- Fixed counter-face of a disc brake: the disc is pressed against it with 210 N and drags on it with 2 N·m.
- Lining: 63 mm outside, 46 mm inside.
- Support: the flat ends of three posts, 5.5 mm across, on a 70 mm circle at 45°, 165° and 285°. An M3 screw runs down each post.
- Behind the friction face there are 3.3 mm to the web of a fixed carrier, which covers the screws.
- An encoder hub, 44 mm across, turns in the middle at 2,020 rpm. Level with the carrier's web, 3.3 mm behind the friction face, it widens to a flange 65 mm across, which reaches over the inner edges of the screw heads.
- Surrounding skirt: 81 mm bore.
- Dry indoor use, 1,200 a year, must not rust onto the lining.

All it needs is a flat, hard-wearing face on three supports. I laser cut a ring from S235 plate, grind it and phosphate it, which slows rust on the friction face.

The bore is 46 mm: it backs the whole lining and leaves 1 mm round the turning hub. The outside is 79.5 mm, 0.75 mm inside the skirt.

Thickness is 2.8 mm, which leaves 0.5 mm to the carrier's web and to the hub's turning flange. Ordinary screw heads would not fit there, so the three holes are countersunk to 6.8 mm and the heads lie flush. The countersink is 1.7 mm deep and leaves 1.1 mm of plain hole beneath it.

Clamped through the posts, the plate passes its 2 N·m on as 2/(3 × 0.035) = 19 N at each screw.

CAD program (OpenSCAD, mm):

```openscad
// Brake plate.

$fn = 192;

CLEAR = 3.4;  // clearance hole for M3
SINK_D = 6.8;  // countersink for ISO 10642 M3
BRAKE_PCD = 70;
PLATE_ANGLE = 45;
PLATE_T = 2.8;
PLATE_D = 79.5;
PLATE_BORE = 46;

eps = 0.01;

module annulus(outer, inner) {
    difference() {
        circle(d = outer);
        circle(d = inner);
    }
}

module circle_of(pcd, count, start = 0) {
    for (k = [0 : count - 1])
        rotate([0, 0, start + 360 * k / count])
            translate([pcd / 2, 0, 0])
                children();
}

// 90 degree countersink into the face at z = 0, downward
module countersink(d) {
    translate([0, 0, -d / 2])
        cylinder(h = d / 2 + eps, r1 = 0, r2 = d / 2 + eps);
}

difference() {
    linear_extrude(PLATE_T)
        annulus(PLATE_D, PLATE_BORE);

    circle_of(BRAKE_PCD, 3, PLATE_ANGLE) {
        translate([0, 0, -1])
            cylinder(h = PLATE_T + 2, d = CLEAR);
        translate([0, 0, PLATE_T])
            countersink(SINK_D);
    }
}
```
